Where a wheel shaft ends inside a robot's chain case, its outer bearing needs a support that also closes the case. The case plate goes on over the finished shaft, and this part goes on last.

Measure from the plate's outer face, outward positive. The plate is 5 mm thick, with a 38 mm bore and four M4 threads on a 46 mm circle. The bearing, a 6002 (32 mm outside, 9 mm wide), is already fixed on the shaft and lies from −5 to +4 mm. The shaft ends at +4.5 mm. Tolerances in the case can move the bearing outward by up to 0.4 mm. The radial load reaches 730 N; another bearing takes the axial load.

Dust, rain and hose spray reach the outside. Make 800 a year, two for each robot.

The bearing must be held radially but left free along the shaft, because the other bearing already fixes it. So the bore is 32.02 mm, a sliding fit, and its shoulder stands at 4.4 mm, which gives the 0.4 mm that the case tolerances need.

A 37.96 mm spigot, 5 mm long, centres the cap in the plate. About 3 mm of wall remains between spigot and bearing. At 730 N the bore sees less than 3 MPa, so 6061 aluminium is enough.

Behind the shoulder, a 26 mm recess runs to 6 mm and keeps the shaft's end 1.5 mm clear of the floor. The floor is 2.5 mm thick and has no opening, so the cap needs no seal of its own round the shaft. The flange is 54 mm across and 7 mm thick, with four 4.5 mm holes.

Everything but those holes runs round one axis. The cap is turned in two chuckings and drilled in a jig, with a 0.5 mm lead-in at the mouth to start it over the bearing.

The part in build123d (millimetres):

```python
"""Blind cap."""

import math
from build123d import *

RIGHT, REAR, UP = Vector(1, 0, 0), Vector(0, 1, 0), Vector(0, 0, 1)
DOWN = -UP
UNDER = (Align.CENTER, Align.CENTER, Align.MAX)
LEAD = 0.5  # lead-in chamfer
SLIP = 0.04  # a spigot is this much under its bore
CLEAR = {3: 3.4, 4: 4.5, 5: 5.5, 6: 6.6, 8: 8.5}
BEARING_D = 32
BEARING_W = 9
SPIGOT_D = 38
SPIGOT_L = 5
FLANGE_D = 54
FLANGE_PCD = 46
SEAL_D = 26
CAP_BOSS = 32
LIP = 2
BLIND_FLANGE_T, BLIND_CAP_L, BLIND_PLAY = 7, 8.5, 0.4  # the play takes up the thickness tolerance of plates and bars
BLIND_SEAT_R = (BEARING_D + 0.02) / 2  # G7: the cap slides over its bearing, which floats
CAP_SEAT = BEARING_W - SPIGOT_L


def at(origin, axis=UP, x=None):
    """A place with its z along axis."""
    return Location(Plane(origin, x_dir=x or (REAR if abs(axis.X) > 0.9 else RIGHT), z_dir=axis))


def ring(pcd, start=45):
    """Four points on a bolt circle."""
    return [(pcd / 2 * math.cos(math.radians(a)), pcd / 2 * math.sin(math.radians(a))) for a in range(start, 360, 90)]


def outline(points, plane=Plane.XZ, radius=0):
    """A closed sketch through points; on the XZ plane it is half the section of a round piece."""
    with BuildSketch(plane) as sketch:
        with BuildLine():
            Polyline(*points, close=True)
        make_face()
        if radius:
            fillet(sketch.vertices(), radius)
    return sketch.sketch


def drill(d, depth, points, axis=UP):
    """Holes from a face that looks along axis."""
    with Locations(*[at(p, axis) for p in points]):
        Cylinder(d / 2, depth, align=UNDER, mode=Mode.SUBTRACT)


def carrier_outside(flange, body, length):
    """From the spigot's end to the far end."""
    spigot, rim = (SPIGOT_D - SLIP) / 2, FLANGE_D / 2
    return [(spigot - LEAD, -SPIGOT_L), (spigot, LEAD - SPIGOT_L), (spigot, 0), (rim - LEAD, 0), (rim, LEAD), (rim, flange - LEAD), (rim - LEAD, flange),
            (body / 2, flange), (body / 2, length - LEAD), (body / 2 - LEAD, length)]


def carrier(flange, body, length, inside):
    bore = inside[-1][0]
    mouth = [(bore, LEAD - SPIGOT_L), (bore + LEAD, -SPIGOT_L)]
    with BuildPart() as part:
        revolve(outline(carrier_outside(flange, body, length) + inside + mouth), Axis.Z)
        drill(CLEAR[4], flange, ring(FLANGE_PCD), DOWN)
    return part.part


shoulder = CAP_SEAT + BLIND_PLAY

result = carrier(BLIND_FLANGE_T, CAP_BOSS, BLIND_CAP_L, [(0, BLIND_CAP_L), (0, CAP_SEAT + LIP), (SEAL_D / 2, CAP_SEAT + LIP), (SEAL_D / 2, shoulder), (BLIND_SEAT_R, shoulder)])
```
